A round load scale lies on the front of a control console, under a pointer knob. This part holds the scale down at its middle and hides the regulator's nut.

Measured from the scale's face and centre:

- The scale has a 31 mm hole, in which an M16 nut stands up 6.1 mm. The threaded neck reaches 7.1 mm.
- An 8 mm spindle passes through and must turn freely.
- Three 3.4 mm holes go through scale and console at a radius of 25 mm. M3 button-head screws fit them; their heads are 1.65 mm high.
- The pointer sweeps over everything at a height of 12.1 mm.
- The scale's marks start at a radius of 36 mm and must stay visible.

Loads are only those of the screws. The yearly need is 60.

Height decides this piece. The neck needs more than 7.1 mm, and the pointer passes at 12.1 mm. At 10 mm high, with screw heads of 1.65 mm on top, 0.45 mm is left under the pointer. The recess, 31 mm across like the scale's hole, is 8 mm deep and clears the neck by 0.9 mm. That leaves a 2 mm roof over the nut, with a 9 mm hole for the spindle.

The outside is 59 mm. It leaves 2.8 mm of wall beyond the screw holes and ends 6.5 mm inside the scale's marks. The top edge has a 1 mm chamfer.

Acetal is stiff enough for three M3 screws and will not scratch the scale. It is turned from rod in one clamping, and the three holes are drilled afterwards.

The part in build123d (millimetres):

```python
"""Dial hub."""

import math
from build123d import *

CLEAR = {3: 3.4, 4: 4.5, 5: 5.5, 6: 6.6, 8: 9, 10: 11, 12: 13.5}  # ISO 273 clearance holes
HUB_D, HUB_H, HUB_SCREW_R = 59, 10, 25
SPINDLE_D = 8
NUT_RECESS = (31, 10)


def outline(corners):
    """A face through the corners, each rounded or chamfered by its third number."""
    points, edges, ends = [Vector(*c[:2]) for c in corners], [], []
    for k, (corner, here) in enumerate(zip(corners, points)):
        size = corner[2] if len(corner) > 2 else 0
        back, on = (points[k - 1] - here).normalized(), (points[(k + 1) % len(points)] - here).normalized()
        half = math.radians(back.get_angle(on)) / 2
        reach = size / math.tan(half) if size > 0 else -size
        ends.append((here + back * reach, here + on * reach))
        if size > 0:
            edges.append(Edge.make_three_point_arc(ends[k][0], here + (back + on).normalized() * (size / math.sin(half) - size), ends[k][1]))
        elif size < 0:
            edges.append(Edge.make_line(*ends[k]))
    edges += [Edge.make_line(ends[k - 1][1], ends[k][0]) for k in range(len(ends)) if (ends[k - 1][1] - ends[k][0]).length > 1e-6]
    face = Face(Wire(edges))
    return face if face.normal_at().Z > 0 else -face


def profile(rows):
    """Half the section of a turned piece, from rows of diameter and height."""
    return outline([(d / 2, *rest) for d, *rest in rows])


with BuildPart() as hub:
    with BuildSketch(Plane.XZ):
        add(profile([(NUT_RECESS[0], 0), (HUB_D, 0), (HUB_D, HUB_H, -1), (SPINDLE_D + 1, HUB_H), (SPINDLE_D + 1, HUB_H - 2), (NUT_RECESS[0], HUB_H - 2)]))
    revolve()
    with PolarLocations(HUB_SCREW_R, 3, 30):
        Hole(CLEAR[3] / 2)

result = hub.part
```
